A busway unit must be earthed before its phases connect, and stay earthed while it hangs there. Two steel plates straddle the busway housing. This piece makes the contact between each plate and the housing's lip; 6,000 a year.

Datum: a 4.1 mm rivet hole in the plate's inner face. Distance is measured along the plate, toward the box.

- The lip's side is 5.5 mm from the plate's face.
- When the unit is home, the lip lies between 43 and 62 mm. It arrives from the rivet's end and slides along.
- Contact must begin at least 15 mm before home.
- The plate has a window 12 mm wide, from 79 to 92 mm, which may be used to guide the free end.
- The plate is painted before this piece is riveted to it.
- Contact force: roughly 50 N, kept up for years and over repeated plugging.
- The piece must not catch when the unit is pulled off. Indoor air.

The contact must spring, conduct and slide both ways. Phosphor bronze does this without a separate spring; it is 0.8 mm thick, 24 mm wide, blanked, formed and tinned.

The strip is an arch. From the rivet it lies flat for 15 mm, then rises at about 10° to a crest at 50 mm, then falls to a foot at 81 mm. Both slopes let the lip slide over it. The rounded crest stands 6.9 mm from the plate, so a lip 5.5 mm away presses it in by 1.4 mm.

The rising slope meets the lip 20.5 mm before home.

Taken as a simply supported beam of 66 mm, loaded 35 mm from one end, a strip 1 mm thick would push with about 52 N. But the rivet holds the strip down 15 mm behind the first bend, which leaves only 1 − (97/132)² × 66/81 = 0.56 of that beam's give. So it would push with about 52/0.56 = 93 N, nearly twice the 50 N asked for.

The strip is therefore 0.8 mm thick, and pushes with 93 × 0.8³ = 48 N. Each newton bends the crest with 11.8 Nmm, and the stress there is 48 × 11.8/2.56 = 221 MPa. How firmly the rivet grips is uncertain, so the force needs a test.

The foot is free to slide as the arch flattens. An 11.4 mm tongue in the plate's window keeps it from swinging sideways.

Paint between strip and plate would leave the earth path to the rivet alone. The plate's designer is therefore asked to have its inner face masked under the strip's flat, 24 mm wide and from 7 mm outside the rivet to 15 mm inside it, before it is painted.

CAD program (build123d, mm):

```python
"""Ground spring. An arch that the busway's lip presses in by 1.4; its foot bears on the plate, with a tongue in a window.
Distances from the rivet toward the box run along -Y."""

from itertools import cycle, pairwise
from math import atan2, copysign, cos, degrees, radians, sin, tan
from build123d import *

def polar(radius, angle, centre=(0, 0)):
    return centre[0] + radius * cos(radians(angle)), centre[1] + radius * sin(radians(angle))


def heading(start, end):
    return degrees(atan2(end[1] - start[1], end[0] - start[0]))


def about(width, centre=0):
    return centre - width / 2, centre + width / 2


RIVET_HOLE = 4.1
BUSWAY = 115
GROUND_X = 63
LEAF_T, LEAF_W, LEAF_BOW, LEAF_FOOT, LEAF_SLOT = 0.8, 24, 50, 81, 12  # 1 mm thick, it would push twice too hard


def section(t, points, radii):
    """Bent sheet seen on edge, from the corners and radii of its middle line."""
    ways = [(Vector(b) - Vector(a)).normalized() for a, b in pairwise(points)]
    mitres = [Vector(0, 0, t / 2).cross(a + b) / (1 + a.dot(b)) for a, b in pairwise([ways[0], *ways, ways[-1]])]
    faces = {side: [Vector(p) + side * m for p, m in zip(points, mitres)] for side in (1, -1)}
    with BuildSketch() as sketch:
        with BuildLine():
            for side, (here, *corners, end) in faces.items():
                for corner, (a, b), radius in zip(corners, pairwise(ways), cycle(radii)):
                    reach = (radius - side * copysign(t / 2, a.cross(b).Z)) * tan(radians(a.get_angle(b)) / 2)
                    flat = Line(here, corner - a * reach)
                    here = TangentArc(flat @ 1, corner + b * reach, tangent=a) @ 1
                Line(here, end)
            for k in (0, -1):
                Line(faces[1][k], faces[-1][k])
        make_face()
    return sketch.sketch


def fold(plane, span, t, *points, radii=None):
    """Adds a bent strip that reaches over span, square to the plane; the inside radius is one thickness as a rule."""
    with BuildSketch(plane.offset(span[0])) as sketch:
        add(section(t, points, radii or [1.5 * t]))
    extrude(sketch.sketch, span[1] - span[0], dir=plane.z_dir)


def boss(plane, d, span, *points, mode=Mode.ADD):
    with Locations(plane.offset(sum(span) / 2)), Locations(*points or [(0, 0)]):
        Cylinder(d / 2, abs(span[1] - span[0]), mode=mode)


def pierce(plane, d, *points, span=(-400, 400)):
    boss(plane, d, span, *points, mode=Mode.SUBTRACT)


x = -LEAF_T / 2
bow, foot = (BUSWAY / 2 - GROUND_X - 1.5 - x, -LEAF_BOW), (x, -LEAF_FOOT)
with BuildPart() as spring:
    fold(Plane.XY, about(LEAF_W), LEAF_T, (x, 7), (x, -15), bow, foot, radii=[6])
    fold(Plane.XY, about(LEAF_SLOT - 0.6), LEAF_T, foot, polar(9, heading(bow, foot), foot))
    pierce(Plane.YZ, RIVET_HOLE)

result = spring.part
```
